Front half of the hard core inside a talking plush head; 30,000 a year, used indoors. Datum: x = 0 mid-plane, y = 0 joint (front negative), z = 0 table.

- Joint: outline 102 x 80 mm, centred at z 46. The rear half's rebate starts 1 mm inside the outer face.
- 2 mm screws from behind at (±24, 74) and (±34.5, 17.5); the rear half's screw tubes end at y 0.7, and a 1.8 mm tray fork sits between the halves at the lower pair.
- Eye axes through (±28, -45.7, 46), 24° outward, 5° up. Cloth seat 3 mm behind that point. Rim skirt 33.3 mm; three evenly spaced lens lugs, one toward the nose, 6 mm wide, reach 33.2 mm diameter and push with 110 N.
- Screen carrier: screws at (±12.5, 19 and 69), y -26.5.
- Microphone boot 8.4 x 3.7 mm at z 29, front at y -38.
- Nose post to y -46.8 at z 46. Its washer is 5.1 mm across at y -48.2, 5.7 mm at y -49.7 and 12 mm from y -51.1 forward.
- Touch foil 36 x 14 mm, curved to R45; its crest runs forward and 9° down from (0, -5, 83).
- Battery tray: wing tops z 24.8, underside z 15.6.

Everything faces forward or back, so the shell is injection moulded in ABS and drawn along y, with 2.2 mm walls. Two turrets carry flat 41 mm seats for the cloth. Their 33.4 mm windows slant by 24°, yet need no slide: the mould's core forms one half of each and the cavity the other.

Three ledges, 4.5 mm wide, stand in each window under the lens lugs. They overlap the lugs by 1 mm, so 110 N gives about 8 MPa.

The four bosses at the joint are 4.5 mm thick and tied to the wall by ribs. The lower two end 1.8 mm short for the tray's forks. Beyond their pilot holes they are cored out from the front. Ribs above and below the tray hold it. A 5.8 mm well between the turrets clears the nose post by at least 0.6 mm at its end. It widens to 6.15 mm at y -49.7, which leaves the washer only (6.15 - 5.7) / 2 = 0.2 mm all round; the washer's 12 mm flange clears the turrets by 0.4 mm. An inner lip, 1 mm thick, locates the rear half.

CAD program (CadQuery, mm):

```python
"""Front shell."""

import math
import cadquery as cq

FUR = 2  # thickness of the cover's fur: knit backing with its pile laid flat
BACKING = 1
EYE_AT, EYE_SPLAY, EYE_TILT = (28, -45.7, 46), 24, 5
CLEAR_D = 31.2
SKIRT_D = 33.3
LUG_ANGLES = (60, 180, 300)
LEDGE_W = 4.5
SEAT = -FUR - BACKING  # face of the core's eye socket
SOCKET_FACE_R, SOCKET_R, SOCKET_DROP, SOCKET_SHOULDER, SOCKET_LONG = 20.5, 25, 1, -7, 24
NOSE_AT = (0, -55.7, 46)
NOSE_WELL_R, NOSE_WELL_Y, NOSE_WELL_WALL = 2.9, -46.2, 1.6  # room for post and washer between the eye sockets
WALL = 2.2
RIB = 1.4
DRAFT = 0.6
PLAY = 0.1
CORE_Z = 46
CORE_OUTLINE = [(0, 100), (35, 93), (65, 72), (88, 38), (100, -10), (95, -50), (78, -80), (45, -97), (0, -100)]
CORE_ROWS = [(25, 19, -40), (36, 27, -35.5), (44, 34, -27), (49.5, 38.5, -14), (51, 40, 0), (49.5, 38.5, 14), (44, 34, 27), (35, 26, 38), (22, 16, 44), (9, 7, 46)]
LIP = 0.5  # the shells overlap by this much on each side of y = 0
JOINT_Y = LIP + 2 * PLAY  # where the screw bosses meet
PILOT_D = 1.6
BOSS_D = 4.5
PILOT_DEEP = 8
SHELL_SCREWS = [(s * x, z) for x, z in ((24, 74), (34.5, 17.5)) for s in (-1, 1)]
CARRIER_SCREWS = [(s * 12.5, z) for z in (19, 69) for s in (-1, 1)]
CARRIER_Y = -26.5
MIC_Z, MIC_Y, MIC_D, MIC_H, BOOT_D, BOOT_LIP, MIC_PORT = 29, -38, 6, 2.7, 8.4, 1, 3.5
FOIL, FOIL_R, FOIL_AT, FOIL_TILT = (36, 14, 0.2), 45, (0, -5, 83), 9
CELL = (50, 34, 6)
CELL_PAD_GAP = 1.4
TRAY_WALL = 1.8
DECK_Z = 24.8
RAIL_X = 36
LUG_HALF = 2
FLOOR_RIB_X = 21
CELL_FLOOR = DECK_Z - CELL[2] - CELL_PAD_GAP
FAR = 80  # beyond every piece


def both_sides(half):
    return half + [(-a, b) for a, b in half[-2:0:-1]]


def cushion(outline, rows, place, inset=0, steps=24, spokes=36):
    """A smooth closed body: the outline scaled to each row and lofted, drawn in by inset square to its surface."""
    around = cq.Edge.makeSpline([cq.Vector(*p) for p in outline], periodic=True)
    along = cq.Edge.makeSpline([cq.Vector(*r) for r in rows])
    plan = [around.positionAt(k / spokes) for k in range(spokes)]
    levels = [along.positionAt(k / steps) for k in range(steps + 1)]
    net = [[cq.Vector(p.x * r.x / 100, p.y * r.y / 100, r.z) for p in plan] for r in levels]
    hand = math.copysign(1, plan[0].cross(plan[1]).z)

    def normal(i, j):
        if i in (0, steps):
            return cq.Vector(0, 0, 1 if i else -1)
        return (net[i][(j + 1) % spokes] - net[i][j - 1]).cross(net[i + 1][j] - net[i - 1][j]).normalized() * hand

    wires = []
    for i, ring in enumerate(net):
        points = [place.toWorldCoords(p - normal(i, j) * inset) for j, p in enumerate(ring)]
        edge = cq.Edge.makeSpline(points, periodic=True, parameters=list(range(spokes + 1)))
        wires.append(cq.Wire.assembleEdges([edge]))
    return cq.Workplane(obj=cq.Solid.makeLoft(wires))


def across(y, x=0, z=0):
    """The workplane at depth y, drawn in x and z; it faces the front."""
    return cq.Workplane("XZ", origin=(x, y, z))


def room(y0, y1):
    return cq.Workplane("XY").box(2 * FAR, y1 - y0, 3 * FAR, centered=False).translate((-FAR, y0, -FAR))


def drafted(length):
    """How far a drafted wall leans over its length."""
    return length * math.tan(math.radians(DRAFT))


def cones(places, r, end_r, length):
    """Cones that run toward the front from each place."""
    cone = cq.Solid.makeCone(r, end_r, length, dir=cq.Vector(0, -1, 0))
    return cq.Workplane(obj=cq.Compound.makeCompound([cone.translate(cq.Vector(*p)) for p in places]))


def rib(base, width, height, length):
    """A rib that thickens with the draft from its free end to the wall."""
    more = 2 * drafted(length)
    return base.rect(width, height).workplane(offset=length).rect(width + more, height + more).loft()


def core(inset=0):
    return cushion(both_sides(CORE_OUTLINE), CORE_ROWS, across(0, 0, CORE_Z).plane, inset)


def eye(side, level=0):
    """The plane square to an eye's axis; side is -1 on the left and 1 on the right."""
    splay, tilt = math.radians(EYE_SPLAY), math.radians(EYE_TILT)
    axis = cq.Vector(side * math.sin(splay) * math.cos(tilt), -math.cos(splay) * math.cos(tilt), math.sin(tilt))
    origin = cq.Vector(side * EYE_AT[0], *EYE_AT[1:]) + axis * level
    return cq.Plane(origin, cq.Vector(math.cos(splay), side * math.sin(splay), 0), axis)


def eye_socket(side, inset=0):
    """The turret of the core that stands forward to an eye: flat face, cone and drafted barrel."""
    slant = inset * math.tan(math.radians(22.5))
    face = cq.Workplane(eye(side, SEAT - inset)).circle(SOCKET_FACE_R - slant).val()
    shoulder = eye(side, SOCKET_SHOULDER - slant)
    rings = [cq.Workplane(shoulder).moveTo(0, -SOCKET_DROP).circle(SOCKET_R - inset + grow).val() for grow in (0, 0.6)]
    back = rings[1].translate(cq.Vector(0, SOCKET_LONG, 0))
    return cq.Workplane(obj=cq.Solid.makeLoft([face, rings[0], back], True))


def core_with_sockets(inset=0):
    return core(inset).union(eye_socket(-1, inset)).union(eye_socket(1, inset))


def outward(x, z):
    """The turn from straight up to square with the core's wall, at a shell screw."""
    return -math.degrees(math.atan2(0.6 * x, z - CORE_Z))


def eye_opening(side):
    """The window that takes a rim's skirt. Three ledges stand in it for the dome's lugs; their walls lie along the mould's pull."""
    opening = cq.Workplane(eye(side)).circle((SKIRT_D + PLAY) / 2).extrude(SEAT - WALL - PLAY)
    ledges = (
        cq.Workplane(eye(side, SEAT))
        # turned so that one of the dome's lugs lies toward the nose
        .polarArray(CLEAR_D / 2 + LEDGE_W / 2, LUG_ANGLES[0] + 90 - 90 * side, 360, len(LUG_ANGLES))
        .rect(LEDGE_W, LEDGE_W)
    )
    for outline in ledges.vals():
        opening = opening.cut(cq.Solid.extrudeLinear(outline, [], cq.Vector(0, 2 * WALL, 0)))
    return opening


def boss_end(z):
    """Where a shell screw's boss ends: the lower ones leave room for the tray's forks."""
    return JOINT_Y - TRAY_WALL * (z < DECK_Z)


boss_ends = [(x, boss_end(z), z) for x, z in SHELL_SCREWS]
carrier_ends = [(x, CARRIER_Y, z) for x, z in CARRIER_SCREWS]

# bosses of the shell screws
fittings = cones(boss_ends, BOSS_D / 2, BOSS_D / 2 + drafted(40), 40)

# ribs that tie them to the wall
for x, z in SHELL_SCREWS:
    base = across(-LIP - 1, x, z).transformed(rotate=(0, 0, outward(x, z))).center(0, 5)
    fittings = fittings.union(rib(base, RIB - 0.2, 10, 30))

# bosses of the display carrier
carrier_bosses = cones(carrier_ends, BOSS_D / 2, BOSS_D / 2 + drafted(20), 20).cut(
    cones(carrier_ends, PILOT_D / 2, PILOT_D / 2 - drafted(20), 20)
)
fittings = fittings.union(carrier_bosses).cut(cones(carrier_ends, PILOT_D / 2 + 0.35, PILOT_D / 2, 0.4))

# wall of the nose's well
fittings = fittings.union(
    cones([(0, NOSE_WELL_Y + WALL, NOSE_AT[2])], NOSE_WELL_R + NOSE_WELL_WALL, NOSE_WELL_R + NOSE_WELL_WALL + 0.1, 6)
)

# microphone socket
fittings = (
    fittings.union(cones([(0, MIC_Y + MIC_H + BOOT_LIP, MIC_Z)], BOOT_D / 2 + 1.1, BOOT_D / 2 + 1.4, 16))
    .cut(cones([(0, MIC_Y + 4, MIC_Z)], BOOT_D / 2 - PLAY / 2, BOOT_D / 2 - PLAY, 4))
    .cut(cones([(0, MIC_Y, MIC_Z)], MIC_D / 2, MIC_D / 2 - 0.3, 16))
)

# land for the touch foil, under the crown
foil_plane = across(FOIL_AT[1], FOIL_AT[0], FOIL_AT[2]).transformed(rotate=(FOIL_TILT, 0, 0)).workplane(offset=-1).plane
land = (
    cq.Workplane(foil_plane)
    .rect(FOIL[0] + 1, 12)
    .extrude(36)
    .cut(cq.Workplane(foil_plane).moveTo(0, -FOIL_R).circle(FOIL_R).extrude(36))
)
fittings = fittings.union(land)

# ribs that stand from the wall toward the joint: two carry the battery tray, two hold its wings down
for s in (-1, 1):
    rail = across(-LUG_HALF, s * (RAIL_X + PLAY + 8), DECK_Z + 2 * PLAY + RIB / 2)
    floor = across(-LUG_HALF, s * FLOOR_RIB_X, CELL_FLOOR - TRAY_WALL - 2 * PLAY - 6)
    fittings = fittings.union(rib(rail, 16, RIB, 42)).union(rib(floor, RIB, 12, 42))

fittings = fittings.intersect(core_with_sockets(0.7 * WALL))

shell = (
    core_with_sockets()
    .cut(core_with_sockets(WALL))
    .intersect(room(-FAR, LIP))
    .cut(room(-LIP, FAR).cut(core(WALL / 2 + PLAY)))  # locating lip
    .union(fittings)
    .cut(eye_opening(-1))
    .cut(eye_opening(1))
    .cut(cones([(0, NOSE_WELL_Y, NOSE_AT[2])], NOSE_WELL_R, NOSE_WELL_R + 0.3, 6))
    .cut(cones(boss_ends, PILOT_D / 2 + 0.35, PILOT_D / 2, 0.4))
    .cut(cones([(x, JOINT_Y, z) for x, z in SHELL_SCREWS], PILOT_D / 2 + 0.05, PILOT_D / 2 - 0.05, PILOT_DEEP))
    .cut(cones([(x, JOINT_Y - PILOT_DEEP, z) for x, z in SHELL_SCREWS], 1.1, 1.5, 36))  # cored out from the front
    .cut(across(MIC_Y, 0, MIC_Z).circle(MIC_PORT / 2).extrude(16))
)

result = shell
```
